Between the robot's base and its turning frame the swing reducer is exposed. I want a guard round it, in two halves, left and right, to keep hands and spatter away.

Angles are seen from above about the swing axis, with 180 degrees at the front. For one half, square posts stand at 195, 270 and 318 degrees, with flat outer faces 243.8 mm from the axis. Each has two M5 threads, 56 mm apart, and their middle is 56 mm above the base's seat. A cast shield takes over from 330 degrees. The reducer's drain plug is reached at 180 degrees, so leave at least 20 mm open there between the halves. The other half's posts mirror these.

Stay between 225 and 255 mm radius, screw heads included, and between 6 and 120 mm above the seat. There is no load beyond a knock or a boot. We need 1,200 a year.

A curved guard with no load is a strip job: 3 mm mild steel, laser cut with its holes, rolled to 244 mm inside radius and zinc plated. The flat length is 245.5 × 2.513 = 617 mm.

It runs from 183 to 327 degrees. Two halves then leave 6 degrees at the front, about 26 mm for the drain plug, and each stops 3 degrees short of the cast shield.

The strip is 90 mm high, from 11 to 101 mm above the seat. Its holes lie 28 mm above and below its middle. That symmetry lets the same piece, turned over, serve the other side, so there is one part number and no left or right to mix up.

Four M5 screws at the outer posts hold it. The post at 270 degrees backs the long span without a screw. The heads end at 252 mm radius, inside the limit.

The model, in CadQuery:

```python
"""Band. Here z = 0 is its middle, 56 mm above the base's seat; BAND_LOW and BAND_HIGH are heights above the floor, which lies 115 mm below that seat."""

import math
import cadquery as cq


def polar(radius, angle):
    return radius * math.cos(math.radians(angle)), radius * math.sin(math.radians(angle))


CLEAR = {3: 3.4, 4: 4.5, 5: 5.5, 6: 6.6, 8: 9, 10: 11, 12: 13.5, 16: 17.5}
BAND_RADIUS, BAND_T, BAND_LOW, BAND_HIGH, BAND_FROM, BAND_TO = 244, 3, 126, 216, 183, 327
POST_ANGLES = (195, 318, 165, 42, 270, 90)
BAND_SCREW_SPAN = 56

outside = BAND_RADIUS + BAND_T
halfway = (BAND_FROM + BAND_TO) / 2

band = (
    cq.Workplane("XY")
    .moveTo(*polar(outside, BAND_FROM))
    .threePointArc(polar(outside, halfway), polar(outside, BAND_TO))
    .lineTo(*polar(BAND_RADIUS, BAND_TO))
    .threePointArc(polar(BAND_RADIUS, halfway), polar(BAND_RADIUS, BAND_FROM))
    .close()
    .extrude((BAND_HIGH - BAND_LOW) / 2, both=True)
)

for a in POST_ANGLES[:2]:
    plane = cq.Plane(origin=(*polar(BAND_RADIUS - 1, a), 0), xDir=(0, 0, 1), normal=(*polar(1, a), 0))
    screws = (
        cq.Workplane(plane)
        .pushPoints([(-BAND_SCREW_SPAN / 2, 0), (BAND_SCREW_SPAN / 2, 0)])
        .circle(CLEAR[5] / 2)
        .extrude(BAND_T + 2)
    )
    band = band.cut(screws)

result = band
```
